- Needed: 100 a year, for a floating litter collector in sun and salt water.
- It closes the top of an open HDPE channel and holds the channel's two walls at their distance while each float pushes up with 240 N.
- Datum: x aft, y from the centre plane, z from the water line.
- It lies on the channel's two wings. Their slope, 32° down and outward, is drawn from y ±283, z 188 (at x 240), but the channel's rim is rounded to R 13, so their flats begin at y ±296, z 180. Fore and aft they follow an arc of R 1,793 centred under x 240, then R 293 ahead of x -163. Their edges run from (240, ±364) by (-90, ±354) to (-275, ±302); the middle corner is rounded to R 700, which takes 5 mm off it.
- Straps 35 mm wide pass through at (-125, ±322) and (170, ±340), and posts of 68 x 10 mm at (191, ±316).
- A net frame is lifted straight up at x 247.
- The intake's crest, at x -154, must be open from above over 350 mm.

Like the channel, the deck is HDPE, so the two can be welded wing to wing. It is thermoformed with a 7 mm wall. The curve along x and the folded wings stiffen the sheet without ribs, and both come off the tool in one pull.

The rear edge stops at x 240, 7 mm short of the net frame's path. The front is cut to a V whose sides run from x -8 on the centre plane to x -195, y ±280. At the crest this leaves 2 × 280 × 146 / 187 = 437 mm open, enough to see a jam and reach it. The corners of the V have 8 mm radii, so that a knock does not start a tear there.

Slots of 40 x 8 mm pass the straps, and slots of 78 x 10.4 mm the posts. They are routed after forming.

The model, in OpenSCAD:

```openscad
// Deck.

$fn = 96;

STRAPS = [[-125, 322], [170, 340]];  // middle of each strap's slot in the wing: front, rear
SLOT_L = 40;
SLOT_W = 8;
WALL = 7;
REAR = 240;
DECK_Z = 195;
DECK_Y = 285;
CREASE_R = 16;
WING_A = 32;
// the deck falls forward on two arcs
CROWN_R = 1800;
CROWN_A = 13;
HORN_R = 300;
HORN_A = 72;
NOTCH = [-8, 0];
NOTCH_R = 8;
HORN = [-195, 280];
HORN_TIP = [-275, 290];
WING_EDGE = [[-275, 302], [-90, 354], [REAR, 364]];
WING_R = 700;
POST_Y = 316;
POST_T = 10;
POST_LEG = [157, 225];
POST_SLOT = 78;
SECTION_Y = 420;  // the swept section reaches past the wings
eps = 0.1;        // degrees of overlap between the arcs and past the rear

function both_sides(points) = concat(
    points,
    [for (i = [len(points) - 1 : -1 : 0]) if (points[i][1] != 0) [points[i][0], -points[i][1]]]
);

// The corner b of a clockwise outline, rounded to radius r.
function round_corner(a, b, c, r, steps = 20) =
    let (
        from = atan2(b[1] - a[1], b[0] - a[0]),
        to = atan2(c[1] - b[1], c[0] - b[0]),
        start = b - r * tan((from - to) / 2) * [cos(from), sin(from)],
        centre = start + r * [sin(from), -cos(from)]
    )
    [for (i = [0 : steps])
        let (a = from + (to - from) * i / steps)
        centre + r * [-sin(a), cos(a)]];

// Height of the wing's surface against the deck's top, drop under the outer skin.
function wing_z(y, drop = 0) = -drop / cos(WING_A) - (y - DECK_Y) * tan(WING_A);

function crease(angle, drop = 0) =
    [-CREASE_R, DECK_Y - CREASE_R * tan(WING_A / 2)]
    + (CREASE_R - drop) * [cos(angle), sin(angle)];

// The deck's wall across its width: x is the height, y the side.
module cross_section() {
    polygon(both_sides(concat(
        [for (a = [0 : 4 : WING_A]) crease(a)],
        [[wing_z(SECTION_Y), SECTION_Y], [wing_z(SECTION_Y, WALL), SECTION_Y]],
        [for (a = [WING_A : -4 : 0]) crease(a, WALL)]
    )));
}

// Sweeps the section forward from straight above the axis.
module arc(radius, angle, fn) {
    rotate([90, 0, 0])
        rotate(90 - eps)
            rotate_extrude(angle = angle + eps, $fn = fn)
                translate([radius, 0])
                    cross_section();
}

module along_crown() {
    translate([REAR, 0, DECK_Z - CROWN_R]) {
        arc(CROWN_R, CROWN_A, 1080);
        rotate([0, -CROWN_A, 0])
            translate([0, 0, CROWN_R - HORN_R])
                arc(HORN_R, HORN_A, 360);
    }
}

// The deck seen from above: its front edge, then the wings.
module deck_plan() {
    offset(r = -NOTCH_R)
        offset(delta = NOTCH_R)
            polygon(both_sides(concat(
                [NOTCH, HORN, HORN_TIP, WING_EDGE[0]],
                round_corner(WING_EDGE[0], WING_EDGE[1], WING_EDGE[2], WING_R),
                [WING_EDGE[2]]
            )));
}

module slot(length, width) {
    hull()
        for (side = [-1, 1])
            translate([side * (length - width) / 2, 0])
                circle(d = width);
}

module wing_slots() {
    for (p = both_sides(STRAPS))
        translate(p)
            slot(SLOT_L, SLOT_W);
    for (p = both_sides([[(POST_LEG[0] + POST_LEG[1]) / 2, POST_Y]]))
        translate(p)
            slot(POST_SLOT, POST_T + 0.4);
}

intersection() {
    along_crown();
    linear_extrude(300)
        difference() {
            deck_plan();
            wing_slots();
        }
}
```
